A robot's forearm leaves its elbow joint at a right angle, and this part makes that turn, with the arm's cables running inside. Each end receives an aluminium spigot 108.9 mm across with ten radial M4 threads 68.7 mm from the point where the two axes cross. The elbow's spigot is 12 mm long and seats on its end face, 63 mm from that point; the forearm's is 10.7 mm long and seats by its 120 mm flange, 74 mm from it; a rubber band 11 mm wide and 2.2 mm thick, of 116 mm bore, covers the screws and must finish level with the 120 mm skin of the neighbours. The joint's peak torque is 150 N m, or up to 305 N m when the power fails in motion and the brake's clutch slips, acting as torsion at one end and bending at the other, coolant spray reaches the outside, and 200 are needed a year.

With a 120 mm skin and only 63 mm to each collar's floor, the bend is very tight: its inner side has a 3 mm radius. A sand core forms the curved hollow, which would be awkward to mill, and at 200 a year a pattern costs far less than a die. So it is cast in A356, machined at both ends and painted.

The wall is 5 mm. In a straight tube the brake's 305 N m would give only 305,000 / 49,900 = 6 MPa. The tight bend raises that about 9 times, by the pipe-bend factor 1.95 / (5 × 63 / 57.5²)^(2/3), to some 57 MPa. A356-T6 yields at about 165 MPa, so casting sets that thickness, not load.

Each end has a collar 117 mm across, bored to 109 mm for the spigot. That leaves 1.5 mm for the band, so the 2.2 mm band stands 0.7 mm proud of the skin. A collar turned down to 115.6 mm would make room for it, but the band's 116 mm bore would then hang loose. So the band's designer is asked for a thickness of 1.5 mm: 116 mm bore, 119 mm outside. Stretched by 1 mm over the 117 mm collar, that band ends level with the skin. A shoulder 3 mm wide sets the depth of the elbow's spigot; the forearm's flange stops on the collar's rim. The collar wall is 4 mm and sees about 8 MPa before the screw holes.

Ten countersunk M4 screws a side share the torque: 305 / 0.0545 / 10 = 560 N each in torsion. At the forearm's end, where it bends, the farthest screws take twice that, 1,120 N, or 145 MPa on a core of 7.75 mm²; even class 8.8 screws shear only near 480 MPa. Their heads lie under the band.

CAD program (build123d, mm):

```python
"""Elbow bend."""

from collections import namedtuple
from math import cos, pi, radians, sin, tan
from types import SimpleNamespace as Sizes
from build123d import *

SHOULDER_OFFSET = 176
FOREARM_OFFSET = 39
BAND_T = 1.5
SLIDE_RING_SQUEEZED = 1.6
BOARD_T, BOARD_POST, WIRE_PLATE_T = 1.6, 10, 1.5
CLUTCH_WASHER_T = 0.8
LINING_T = 0.5
STAR_T = 1.5
ENCODER_H = 2
STAR_LIFT = CLUTCH_WASHER_T + LINING_T
WAVE_FITTED = 1.8
CIRCLIP_T = 0.8
MOTOR_PERIOD = 3


def polar(radius, angle, *z):
    return (radius * cos(radians(angle)), radius * sin(radians(angle)), *z)


def spaced(count, start=0):
    return [start + 360 * k / count for k in range(count)]


def joint_size(**given):
    """One size of joint. Its axis is z, with the cap above and the output below; the branch to the next link lies along +x."""
    s = Sizes(**given)
    s.r, s.collar = s.d / 2, s.gap - 1
    s.fit = 0.1 if s.d > 100 else 0.05  # clearance of a pilot, taken off the shaft
    s.screw_z = s.collar / 2 + 0.2  # of the radial screws in a collar
    s.face = -s.low - s.gap  # face of the output flange
    s.mouth = s.face + s.collar + SLIDE_RING_SQUEEZED  # end of the housing
    s.seat = s.gear.out_z - s.low
    s.gear_top = s.seat + s.gear.depth
    s.input = s.gear.length - s.low - 1
    s.stack = s.gear_top + 1 + s.motor.winding
    s.stack_top = s.stack + s.motor.stack
    s.shelf = s.stack_top + s.motor.winding + 1.5  # seat of the bearing carrier
    s.deck = s.shelf + s.carrier_t
    s.circlip = s.deck + 2 * STAR_LIFT + STAR_T + WAVE_FITTED  # its underside, with the ring pushed against the groove's upper flank
    s.hub_top = s.circlip + CIRCLIP_T + ENCODER_H
    s.steady_z = s.deck - 1 - s.steady.width
    s.ring_r = s.bearing.bore / 2 + 3.2  # rim of the motor's encoder ring
    s.motor_track, s.output_track = s.ring_pairs * MOTOR_PERIOD / (2 * pi), s.nonius.pairs * s.nonius.period / (2 * pi)
    s.board = s.deck + BOARD_POST
    s.plate = s.board + BOARD_T + s.post
    s.post_top = s.plate + WIRE_PLATE_T + s.post
    s.pin_r = s.bearing.bore / 2 + 9
    s.guide_seat = s.tube + 1  # bored H8 for the wire guide; the rest of the cable tube keeps the stock's bore
    s.lead = polar(s.lead_r, -18)
    s.board_edge = round(s.lead[0] - 3.2, 1)  # the wires rise beyond this edge
    return s


MEDIUM = joint_size(
    name="Elbow", d=120, low=62, gap=12, branch=63, blend=4, seam=42.5, slope=17, top=69, tilt=2, wall=3.5, socket=109, screws=10, screw=(4, 12),
    gear=Sizes(size=25, od=110, flange=9, pcd=102, screw=(4, 16), body=90, depth=27.5, out_z=21, length=55.5, bore=29, shaft=35,
               out_d=76, out_pcd=57, out_screw=(4, 12), in_d=42, in_pcd=35.5, in_screw=(3, 6), in_tap=4.5, grams=(1560, 450, 210)),
    motor=Sizes(od=85, stack=18, winding=5.5, gap_d=63, bore=51, rim=2.2, slots=18, torque=1.9, kt=0.165, grams=(393, 156)),
    bearing=Sizes(name="6809", bore=45, od=58, width=7, grams=40), steady=Sizes(name="6905", bore=25, od=42, width=9, grams=42), nonius=Sizes(od=34, pairs=32, period=3),
    carrier_t=5, carrier_r=51, carrier_angles=(75, 150, 210, 285), post=12, post_r=47, post_angles=(50, 130, 230, 310),
    tube=19, lead_r=40, lead_d=4.2, brake=180, ring_pairs=50, web=6.5, hub_floor=2.5, grommet=10, guide=9.5, guide_length=12, rated=130, peak=150, speed=180, amps=9.9, awg=16,
    plugs={"side": (11, 37, 90), "centre": (-8, 38, 0), "motor": (15.5, -36, 90), "brake": (-46, 0, 90)})
BEND_R = SHOULDER_OFFSET - FOREARM_OFFSET + MEDIUM.face  # centre line of the elbow bend
BEND_WALL = 5
PITCH = {3: 0.5, 4: 0.7, 5: 0.8, 6: 1, 8: 1.25, 10: 1.5}
CLEAR = {3: 3.4, 4: 4.5, 5: 5.5, 6: 6.6, 8: 9}
UP = (0, 0, 1)
Bore = namedtuple("Bore", "at along d depth kind sink pitch", defaults=("drill", 0, 0))  # kind: drill, ream, tap (blind) or nut (tapped through)
Blend = namedtuple("Blend", "r z radius")  # a rounded corner of a half section


def point(frame, *p):
    return tuple((frame * Pos(*p)).position)


def way(frame, *v):
    return tuple(Vector(point(frame, *v)) - frame.position)


def moved(frames, holes):
    return [h._replace(at=point(f, *h.at), along=way(f, *h.along)) for f in frames for h in holes]


def drill(holes):
    """Cuts the holes in the part being built: threads at their major diameter, blind and reamed holes with the drill's run-out."""
    cutters = []
    for h in holes:
        r, pitch = h.d / 2, h.pitch or PITCH.get(h.d)
        side = [(h.sink / 2, -0.3), (h.sink / 2, 0), (r, h.sink / 2 - r)] if h.sink else [(r, 0)]
        side.append((r, h.depth))
        if h.kind in ("tap", "ream"):
            under, run_out = (pitch / 2, 2 * pitch) if h.kind == "tap" else (0.1, 1)
            side += [(r - under, h.depth), (r - under, h.depth + run_out)]
        tip = side[-1][1] + (side[-1][0] / tan(radians(70)) if h.kind == "ream" else 0)
        outline = Wire.make_polygon([(x, 0, z) for x, z in [(0, side[0][1]), *side, (0, tip)]])
        cutters.append(Plane(h.at, z_dir=h.along).location * Solid.revolve(Face(outline), 360, Axis.Z))
    add(cutters, mode=Mode.SUBTRACT)


def broken(profile):
    """A half section (radius, z); a third number chamfers that corner."""
    out = []
    for before, p, after in zip(profile[-1:] + profile, profile, profile[1:] + profile[:1]):
        corner = Vector(p[:2])
        out += [tuple(corner + (Vector(q[:2]) - corner).normalized() * p[2])[:2] for q in (before, after)] if len(p) > 2 and not isinstance(p, Blend) else [p[:2]]
    return out


def turn(profile, mode=Mode.ADD, frame=Location()):
    """Revolves a half section about the frame's z axis, in the part being built."""
    with BuildSketch(Plane(frame * Plane.XZ.location)) as half:
        Polygon(*broken(profile), align=None)
        for p in profile:
            if isinstance(p, Blend):
                fillet(half.vertices().sort_by_distance((p.r, p.z, 0))[0], p.radius)
    revolve(half.sketch, Axis(frame.position, way(frame, *UP)), mode=mode)


def ring(inner, outer, z0, z1, edge=0):
    corners = [(inner, z0), (outer, z0), (outer, z1), (inner, z1)]
    return [(*c, edge) if edge and c[0] else c for c in corners]


def branch_frame(length):
    """Floor of the collar on the end along +x; z points out of it."""
    return Plane((length, 0, 0), x_dir=UP, z_dir=(1, 0, 0)).location


def coupling_angles(s):
    return spaced(s.screws, 180 / s.screws)


def collar_holes(s):
    """Countersunk radial holes under the band"""
    d = s.screw[0]
    return [Bore(polar(s.r - BAND_T, a, s.screw_z), polar(-1, a, 0), CLEAR[d], s.r - s.socket / 2, sink=2.24 * d + 0.2) for a in coupling_angles(s)]


def collar_bore(s):
    r = s.socket / 2
    return [(0, 0), (r, 0), (r, s.collar - 0.5), (r + 0.5, s.collar), (0, s.collar)]


BEND_COLLARS = (Pos(0, 0, BEND_R), branch_frame(BEND_R))


def quarter_bend(radius):
    with BuildPart() as bend:
        with BuildSketch(Plane.XY.offset(BEND_R)):
            Circle(radius)
        revolve(axis=Axis((BEND_R, 0, BEND_R), (0, -1, 0)), revolution_arc=90)
    return bend.part


def elbow_bend_blank(stock=0):
    s = MEDIUM
    with BuildPart() as bend:
        add(quarter_bend(s.r))
        for collar in BEND_COLLARS:
            turn(ring(0, s.r - BAND_T + stock / 2, 0, s.collar + stock), frame=collar)
    return bend.part


def elbow_bend_room():
    """Narrows at each end to a shoulder"""
    with BuildPart() as room:
        add(quarter_bend(MEDIUM.r - BEND_WALL))
        for collar in BEND_COLLARS:
            split(bisect_by=Plane(collar).offset(-4), keep=Keep.BOTTOM)
        for collar in BEND_COLLARS:
            turn(ring(0, MEDIUM.socket / 2 - 3, -5, MEDIUM.collar + 5), frame=collar)
    return room.part


with BuildPart() as bend:
    add(elbow_bend_blank())
    add(elbow_bend_room(), mode=Mode.SUBTRACT)
    for collar in BEND_COLLARS:
        turn(collar_bore(MEDIUM), Mode.SUBTRACT, collar)
    drill(moved(BEND_COLLARS, collar_holes(MEDIUM)))

result = bend.part
```
